This arm carries a table saw's scoring spindle, which runs at 7800 rpm, in two 6002 bearings whose front faces lie 15 and 38 mm from the main blade's plane, and lets it be set about 2 mm in height and 1 mm to either side. From its rocking axis, an M12-ended pivot in a wall whose back lies at 34 mm, the spindle is 80 mm along and 14 mm up and passes a 52 mm wide slot in the wall; its pulley's drum starts at 52 mm. A ledge 86 mm below the axis holds, 132 mm along, a spring (24 mm high, 10 N/mm × 10 mm = 100 N) round an M8 height screw 114 mm from the plane, while an M8 lock screw at 90 mm and two M5 screws of the sideways adjuster at 80 and 100 mm also meet the arm; 600 a year, in wood dust.

Bearings, pivot and adjusters lie at different depths, so I join them in one iron casting. A sand pattern suits 600 a year, and bearing seat and pivot thread are cut in one holding, which keeps their axes parallel.

The 32 mm seat is 32 mm long between a circlip groove and a shoulder: two 9 mm bearings with 14 mm between them. About 5 mm of iron surrounds it, and the housing still clears the 52 mm slot. It ends at 50 mm, 2 mm short of the pulley's drum.

The pivot boss is faced at 36 mm. That leaves 2 mm to the wall, enough for the 1 mm of sideways setting. The arm itself is 12 mm thick.

A 14 mm thick tail reaches out to the screws. One turn of the M8 screw lifts or lowers the spindle by 1.25 × 80 / 132 = 0.76 mm. Its hole is 12.5 mm, since the arm rocks and shifts round a screw that stands still.

The part in FreeCAD (millimetres):

```python
"""Scorer arm. y runs from the main blade's plane, x along the arm and z up; the rocking axis lies at x = 64, z = -54."""

import math
import FreeCAD as App
import Part
from FreeCAD import Vector

SCORER = (144, -40)
SCORER_HOUSING, SCORER_BEARINGS, SCORER_BOSS = (11, 50), (15, 38), (6, 35)
SCORER_PIVOT = (64, -54)
SCORER_SCREW_X = 196
SCORER_SCREW_Y = (90, 114)
SCORER_TAIL_Z = (-116, -102)
ALIGN_THROW = 1
FORK_SCREWS = [(SCORER_SCREW_X, y) for y in (80, 100)]
DRAFT, STOCK = 1.2, 2  # of castings: degrees, and metal left on faces that are machined
Y = Vector(0, 1, 0)
TAPER = math.tan(math.radians(DRAFT))


def outline(corners, y, inset=0):
    """The points at each corner (x, z), or (x, z, radius) where it is rounded; corners run clockwise."""
    points, turns = [Vector(c[0], y, c[1]) for c in corners], []
    for k, corner in enumerate(corners):
        here = points[k]
        back = (points[k - 1] - here).normalize()
        ahead = (points[(k + 1) % len(points)] - here).normalize()
        middle = (back + ahead).normalize()
        half = back.getAngle(ahead) / 2
        shift = math.copysign(inset, ahead.cross(back).y)  # negative at hollow corners
        here = here + middle * (shift / math.sin(half))
        if len(corner) == 2:
            turns.append([here])
            continue
        radius = corner[2] - shift
        reach, rise = radius / math.tan(half), radius / math.sin(half) - radius
        turns.append([here + back * reach, here + middle * rise, here + ahead * reach])
    return turns


def flat(turns):
    """The plane face within an outline."""
    edges = []
    for turn, following in zip(turns, [*turns[1:], turns[0]]):
        if len(turn) == 3:
            edges.append(Part.Arc(*turn).toShape())
        edges.append(Part.LineSegment(turn[-1], following[0]).toShape())
    return Part.Face(Part.Wire(edges))


def slab(corners, start, end):
    """A drafted solid along y, which narrows from start to end."""
    base = outline(corners, start)
    top = outline(corners, end, abs(end - start) * TAPER)
    faces = [flat(base), flat(top)]
    for k in range(len(corners)):
        a, b, c, d = base[k - 1][-1], base[k][0], top[k][0], top[k - 1][-1]
        faces.append(Part.Face(Part.makePolygon([a, b, c, d, a])))
        if len(base[k]) == 3:
            arc = Part.Arc(*base[k]).toShape()
            angle = math.degrees(arc.LastParameter - arc.FirstParameter)
            faces.append(Part.LineSegment(b, c).toShape().revolve(arc.Curve.Center, arc.Curve.Axis, angle))
    return Part.makeSolid(Part.Shell(faces))


def boss(at, d, start, end):
    """A drafted round boss, which rises from start towards -y."""
    height = start - end
    return Part.makeCone(d / 2 - height * TAPER, d / 2, height, Vector(at[0], end, at[1]), Y)


def hole(at, d, start, end):
    """A cylinder along y."""
    return Part.makeCylinder(d / 2, end - start, Vector(at[0], start, at[1]), Y)


BEARINGS = {"6004": (20, 27, 42, 12), "6002": (15, 20.4, 32, 9), "6001": (12, 17.1, 28, 8), "6204": (20, 28.6, 47, 14)}  # 2RS: sealed, greased for life
CIRCLIPS = {12: (11.5, 1), 55: (52, 2), 28: (29.4, 1.2), 32: (33.7, 1.2), 42: (44.5, 1.75)}  # DIN 471 and 472: groove, thickness


def bearing_bore(at, code, mouth, first, floor):
    """A seat along y for two bearings, between a circlip and a shoulder."""
    d = BEARINGS[code][2]
    groove, t = CIRCLIPS[d]
    return [
        hole(at, d, mouth, floor),
        hole(at, d - 5, floor, floor + 10),
        hole(at, groove, first - t - 0.1, first),
    ]


TAIL_Y = (72, 124)  # the machined length of the scorer arm's tail


def scorer_casting():
    (x, z), (z0, z1), parting = SCORER_PIVOT, SCORER_TAIL_Z, SCORER_HOUSING[1]
    wall = SCORER_BOSS[1] + 3
    arm = [(x, z + 13), (SCORER[0] + 8, SCORER[1] + 17), (210, z1 + 6, 8), (210, z0 - 3, 3), (182, z0 - 3, 3), (130, -74, 30), (x, z - 13)]
    casting = slab(arm, parting, wall)
    casting = casting.fuse(boss(SCORER_PIVOT, 32, parting, SCORER_BOSS[1] + ALIGN_THROW - STOCK))
    casting = casting.fuse(boss(SCORER, 44, parting, SCORER_HOUSING[0] - STOCK)).removeSplitter()

    # the root of the scorer's boss
    centre = Vector(SCORER[0], wall, SCORER[1])
    root = [e for e in casting.Edges if all(v.Point.distanceToPoint(centre) < 22 and abs(v.Y - wall) < 1e-3 for v in e.Vertexes)]
    casting = casting.makeFillet(2, root)

    # the tail, with a fillet at its root; where it runs off its wall, the arm's outline trims it
    tail = [(183, z0 - 2.9, 3), (183, z1 + 3, 3), (209, z1 + 3, 3), (209, z0 - 2.9, 3)]
    ground = Part.makeBox(100, 1, 100, Vector(150, parting - 1, -160))
    rib = ground.fuse(slab(tail, parting, TAIL_Y[1]))
    root = []
    for e in rib.Edges:
        c = e.CenterOfMass
        if abs(c.y - parting) < 1e-3 and 182 < c.x < 210 and z0 - 4 < c.z < z1 + 4:
            root.append(e)
    rib = rib.makeFillet(3, root).cut(ground)
    rib = rib.common(slab(arm, parting, TAIL_Y[1] + 1))
    casting = casting.fuse(rib).removeSplitter()

    # the inside corners between the arm and the pivot's boss
    corners = [e for e in casting.Edges if e.CenterOfMass.x < x + 20 and abs(min(v.Y for v in e.Vertexes) - wall) < 1e-3]
    return casting.makeFillet(2, corners)


def make_scorer_arm():
    """Rocks on its pivot to set the scorer's height, and slides with it into line with the main blade."""
    z0, z1 = SCORER_TAIL_Z
    cuts = [
        hole(SCORER, 50, 0, SCORER_HOUSING[0]),
        hole(SCORER_PIVOT, 40, 0, SCORER_BOSS[1] + ALIGN_THROW),
    ]
    for z in (z0 - 5, z1):
        cuts.append(Part.makeBox(32, TAIL_Y[1] - TAIL_Y[0], 5, Vector(180, TAIL_Y[0], z)))
    cuts += bearing_bore(SCORER, "6002", SCORER_HOUSING[0], SCORER_BEARINGS[0], SCORER_BEARINGS[1] + 9)
    cuts.append(hole(SCORER_PIVOT, 12, 30, SCORER_HOUSING[1]))
    for x, y in FORK_SCREWS:
        cuts.append(Part.makeCylinder(5 / 2, z1 - z0, Vector(x, y, z0)))
    for y, d in zip(SCORER_SCREW_Y, (8, 12.5)):
        cuts.append(Part.makeCylinder(d / 2, z1 - z0, Vector(SCORER_SCREW_X, y, z0)))

    part = scorer_casting()
    for tool in cuts:
        part = part.cut(tool)
    return part.removeSplitter()


result = make_scorer_arm()
Part.show(result)
```
